Please design the lengthwise member of a test station's base frame. Four go into each station, 80 a year: two under the table and two near the floor. Each spans the 1,120 mm between two legs, which are 40 mm square with flat faces.

A cast bracket joins each end to its leg, with one M8 screw 22 mm from the leg's face. At the top the bracket seats 40 mm below the table's underside. There, M8 screws also come down from the table on the member's centreline, 90, 560 and 1,030 mm from one end. At the bottom, an M8 screw from each castor plate comes up 25 mm from each end.

Allow 400 N at mid-length, a quarter of the station's weight. The hall is dry. Accessories may be added later anywhere along it.

All the joints are M8 screws at scattered places on two faces, and more may follow. A 40 × 40 mm slotted aluminium profile takes them all with slot nuts, so the piece needs nothing but two square saw cuts, 1,120 mm apart. Its 40 mm height brings the lower face to the bracket's seat.

The slots are 8.2 mm wide and run on all four sides, so top and bottom members are the same piece and can't be fitted the wrong way round. The ends stay untapped because the brackets hold them.

The section's second moment of area is about 11 cm⁴. With 400 N in the middle the stress is 400 × 1,120 / 4 / 5,500 = 20 MPa, and the sag is about 1.5 mm if the table lends no stiffness. Bolted to its 15 mm plate, the upper pair will sag less.

The model, in build123d:

```python
"""Long rail, drawn standing: its length runs up z from one end at z = 0. In the frame it lies level."""

import math
from build123d import *

PROFILE = 40
SLOT_W, SLOT_LIP, SLOT_INSIDE, SLOT_DEEP, CORE_D = 8.2, 4.5, 20, 12.2, 6.8  # 40 series, slot 8, core for M8
TABLE_L = 1200
LONG_RAIL_L = TABLE_L - 2 * PROFILE
UP = (0, 0, 1)
RIGHT = (1, 0, 0)
FAR = (0, 1, 0)
HANGING = (Align.CENTER, Align.CENTER, Align.MAX)
CUT = Mode.SUBTRACT
MIDDLE = [(0, 0)]


def facing(spot, out, across=None):
    """A place whose z points along out, and whose x along across."""
    return Plane(origin=spot, z_dir=out, x_dir=across or (FAR if abs(out[0]) == 1 else RIGHT)).location


def top(z, spots=MIDDLE):
    return [facing((x, y, z), UP) for x, y in spots]


def span(size):
    return size if isinstance(size, tuple) else (-size / 2, size / 2)


def bore(d, places, depth):
    with Locations(*places):
        Cylinder(d / 2, depth, align=HANGING, mode=CUT)


def outline(points):
    """A closed sketch through points (u, v), or (u, v, radius) at a round corner."""
    flat = [p[:2] for p in points]
    clockwise = sum((b[0] - a[0]) * (b[1] + a[1]) for a, b in zip(flat, flat[1:] + flat[:1])) > 0
    with BuildSketch() as sketch:
        Polygon(*(flat[::-1] if clockwise else flat), align=None)
        for u, v, radius in (p for p in points if len(p) == 3 and p[2]):
            fillet(sketch.vertices().sort_by_distance((u, v, 0))[0], radius)
    return sketch.sketch


def prism(points, along, size, mode=Mode.ADD):
    """Extrudes an outline along "x" (drawn in y, z), "y" (in x, z) or "z" (in x, y)."""
    start, end = sorted(span(size))
    plane = {"x": Plane.YZ.offset(start), "y": Plane.XZ.offset(-end), "z": Plane.XY.offset(start)}[along]
    extrude(plane * outline(points), amount=end - start, dir=plane.z_dir, mode=mode)


def profile_section(cells):
    """Outline, voids and cores of a slotted profile that is one or two cells wide."""
    h = PROFILE / 2
    centres = [(PROFILE * k - h * (cells - 1), 0) for k in range(cells)]
    half = [(SLOT_W / 2, h), (SLOT_W / 2, h - SLOT_LIP), (SLOT_INSIDE / 2, h - SLOT_LIP), (SLOT_INSIDE / 2, 12.5), (5.3, h - SLOT_DEEP)]
    slot = half + [(-u, v) for u, v in half[::-1]]
    points, voids = [], []
    for quarter, row in enumerate((centres[::-1], centres[:1], centres, centres[-1:])):
        c, s = round(math.cos(quarter * math.pi / 2)), round(math.sin(quarter * math.pi / 2))
        about = lambda spots, x: [(x + u * c - v * s, u * s + v * c) for u, v in spots]
        for x, _ in row:
            points += about(slot, x)
        points += about([(1 - h, h), (-h, h - 1)], row[-1][0])
        voids.append(about([(-18, 12), (-12, 12), (-12, 18), (-18, 18)], row[-1][0]))
    if cells == 2:
        side = [(7.5, -17.5), (7.5, -11), (13, -5), (13, 5), (7.5, 11), (7.5, 17.5)]
        voids.append(side + [(-u, -v) for u, v in side])
    return points, voids, centres


def profile(cells, length):
    points, voids, centres = profile_section(cells)
    prism(points, "z", (0, length))
    for void in voids:
        prism(void, "z", (0, length), CUT)
    bore(CORE_D, top(length, centres), length)


with BuildPart() as rail:
    profile(1, LONG_RAIL_L)

result = rail.part
```
